A robot's lifting column stands on a sheet-steel chassis. This part is the joint between them, 100 a year.

Looking down, with the column's axis as datum:
- The column's fixed tube is 77 mm across. Its end has four M5 threads, 16 mm deep, at radius 32.6: front, back, left and right.
- The chassis is 4 mm thick with a flat top, four 6.6 mm holes on a 100 mm square, and a 56 mm hole in the middle. Its screws are driven from below.
- Neighbouring parts leave 140 mm square.

The column is assembled first, then set on the chassis as a unit; nobody can reach a nut above the chassis. A person leaning on the top puts 18 N m into the joint, in any direction.

The part has to be screwed to the tube first and then pulled down from below, so it needs flush heads underneath and threads at its corners. A flat plate of aluminium 6061 does both: laser-cut, then drilled, countersunk and tapped in one jig.

It is 116 mm square, which leaves 8 mm from each M6 hole's centre to the edge. The thickness is also 8 mm. That comes from the thread: an M6 x 12 screw passes 4 mm of chassis and fills the rest. It also leaves about 5 mm under the M5 countersinks, whose heads lie 0.1 mm below the face so the plate sits flat.

Strength isn't the limit. 18 N m across the 100 mm square is 180 N on a pair of screws. The tube's screws, levering about its far edge, see 18,000 / 71 = 254 N.

The part in CadQuery (millimetres):

```python
"""Foot plate."""

import cadquery as cq

CLEAR = {1.7: 2, 2: 2.4, 3: 3.4, 4: 4.5, 5: 5.5, 6: 6.6}  # clearance holes
SINK = 2.24  # countersinks are this many screw diameters across (ISO 10642)
FLUSH = 0.1  # and their heads lie this far under the face
PORT_R = 32.6
FOOT, FOOT_SCREWS = (116, 8), 100  # four M6 on a square

result = (
    cq.Workplane("XY")
    .box(FOOT[0], FOOT[0], FOOT[1], centered=(True, True, False))
    .edges("|Z")
    .fillet(8)
    .faces(">Z")
    .workplane()
    .rect(FOOT_SCREWS, FOOT_SCREWS, forConstruction=True)
    .vertices()
    .hole(6)
    .faces("<Z")
    .workplane()
    .polarArray(PORT_R, 0, 360, 4)
    .cskHole(CLEAR[5], SINK * 5 + 2 * FLUSH, 90)
)
```
